The lower half of a toy robot's controller case rests on a flat battery housing, supports a 1.6 mm circuit board and should match the see-through cover above it. With x from the middle, y from the front screws' line less 4 mm and z from the underside, the board's top and the cover's edge are both at z 6; the board is 68.2 mm wide from y 9 to 95, narrows to 54 mm forward to y 1.4 and to 49.2 mm rearward to y 106.1, and has solder points 1.2 mm below it. The cover's edge is 73 mm wide from y -1 to 105.5, with corners of 4 mm radius, and runs on to y 108.5 in a tail that narrows from 56 to 52 mm. Four 2.9 mm tapping screws with heads 5.5 mm across and 2.4 mm high come from below at x ±25, y 24 and x ±20.5, y 100, and four M4 screws clamp the stack at x ±32, y 4 and 100, where the cover has 7 mm recesses, 1.3 mm deep; 20,000 a year.

To match the cover and survive a fall from a table, I mould the tray in tinted polycarbonate. It is a shallow dish, 6 mm high, with a 1.6 mm floor and 2 mm walls, and a plain two-part mould makes it.

The pocket follows the board with 0.4 mm all round. Four seats round the tapping screws and four slim props hold the board at 4.4 mm, so its top is level with the rim and the cover clamps it. That leaves 2.8 mm under the board for the 1.2 mm solder points.

The tray must lie flat, so the tapping screws' heads sink into wells 2.8 mm deep. The corners that the board leaves free stay solid and carry the M4 clamping force straight down. On each of them a 6.6 mm spigot, 1.2 mm high, enters the cover's recess and lines up the two halves. The long sides have shallow scoops.

The model, in CadQuery:

```python
"""Tray."""

import cadquery as cq

M3_HOLE_D = 3.2
CASE_SCREWS = [(x, y) for y in (4, 100) for x in (32, -32)]
POST_HOLE_D = 4.3
DRAFT = 1
FINE_DRAFT = 0.5
ROOT_R = 0.5
CASE_HALF, CASE_FRONT, CASE_REAR, CASE_R = 36.5, -1, 105.5, 4
TAIL_HALF, TAIL_Y = 27, 108.5
TRAY_H = 6
TRAY_FLOOR = 1.6
CASE_WALL = 2
SPIGOT_D, SPIGOT_H, CORNER_PAD = 6.6, 1.2, 4.6
PILLARS = [(x * s, y) for x, y in ((25, 24), (20.5, 100)) for s in (1, -1)]
SEAT_D = 9
WELL_D = 6.2
WELL_H = 2.8
BOARD_PROPS = [(0, 30), (18, 62), (-18, 62), (0, 84)]
SCOOPS, SCOOP_LEAN = [(64.5, 100, 1.8), (20.5, 14, 1.2)], 30  # y, radius, depth
BOARD_T = 1.6


def outline(corners):
    """A sketch through corners (x, y, radius)."""
    points = [c[:2] for c in corners]
    face = cq.Sketch().polygon([*points, points[0]])
    for x, y, radius in corners:
        face = face.reset().vertices(cq.selectors.NearestToPointSelector((x, y, 0))).fillet(radius)
    return face.reset()


def both_sides(half):
    """The corners of a symmetric outline from those of its +x half."""
    return [*half, *[(-c[0], *c[1:]) for c in half[::-1]]]


def post(spots, d, z, height, draft=FINE_DRAFT):
    """Round posts or holes that start at z and narrow along their height, up or down."""
    return cq.Workplane("XY", origin=(0, 0, z)).pushPoints(spots).circle(d / 2).extrude(height, taper=draft)


def case_plan():
    return outline(both_sides([
        (CASE_HALF, CASE_FRONT, CASE_R),
        (CASE_HALF, CASE_REAR, CASE_R),
        (TAIL_HALF + 1, CASE_REAR, 1),
        (TAIL_HALF - 1, TAIL_Y, 2),
    ]))


def board_plan():
    """The room inside the tray, between the corner pads."""
    (pad_x, front), (_, rear) = CASE_SCREWS[0], CASE_SCREWS[2]
    half, neck, tail = CASE_HALF - CASE_WALL, pad_x - CORNER_PAD, TAIL_HALF - CASE_WALL
    return outline(both_sides([
        (neck, CASE_FRONT + CASE_WALL, 1),
        (neck, front + CORNER_PAD, 4),
        (half, front + CORNER_PAD, 1),
        (half, rear - CORNER_PAD, 1),
        (tail, rear - CORNER_PAD, 2),
        (tail, TAIL_Y - CASE_WALL, 1),
    ]))


def tray_skin():
    skin = cq.Workplane("XY", origin=(0, 0, TRAY_H)).placeSketch(case_plan()).extrude(-TRAY_H, taper=DRAFT)
    for side in (1, -1):
        for y, radius, depth in SCOOPS:
            scoop = (
                cq.Workplane("XY", origin=(side * (CASE_HALF - depth), y, 0))
                .transformed(rotate=(0, side * SCOOP_LEAN, 0))
                .center(side * radius, 0)
                .circle(radius)
                .extrude(TRAY_H, both=True)
            )
            skin = skin.cut(scoop)
    return skin


seat = TRAY_H - BOARD_T
pocket = (
    cq.Workplane("XY", origin=(0, 0, TRAY_H))
    .placeSketch(board_plan())
    .extrude(TRAY_FLOOR - TRAY_H, taper=DRAFT)
    .faces("<Z")
    .edges()
    .fillet(ROOT_R)
)
result = (
    tray_skin()
    .cut(pocket)
    .union(post(PILLARS, SEAT_D, TRAY_FLOOR, seat - TRAY_FLOOR, DRAFT))
    .union(post(BOARD_PROPS, 2.4, TRAY_FLOOR, seat - TRAY_FLOOR, DRAFT))
    .union(post(CASE_SCREWS, SPIGOT_D, TRAY_H, SPIGOT_H, 3))
    .cut(post(PILLARS, WELL_D, 0, WELL_H, DRAFT))
    .cut(post(PILLARS, M3_HOLE_D, seat, -seat, 0))
    .cut(post(CASE_SCREWS, POST_HOLE_D + 0.1, TRAY_H + SPIGOT_H, -TRAY_H - SPIGOT_H))
)
```
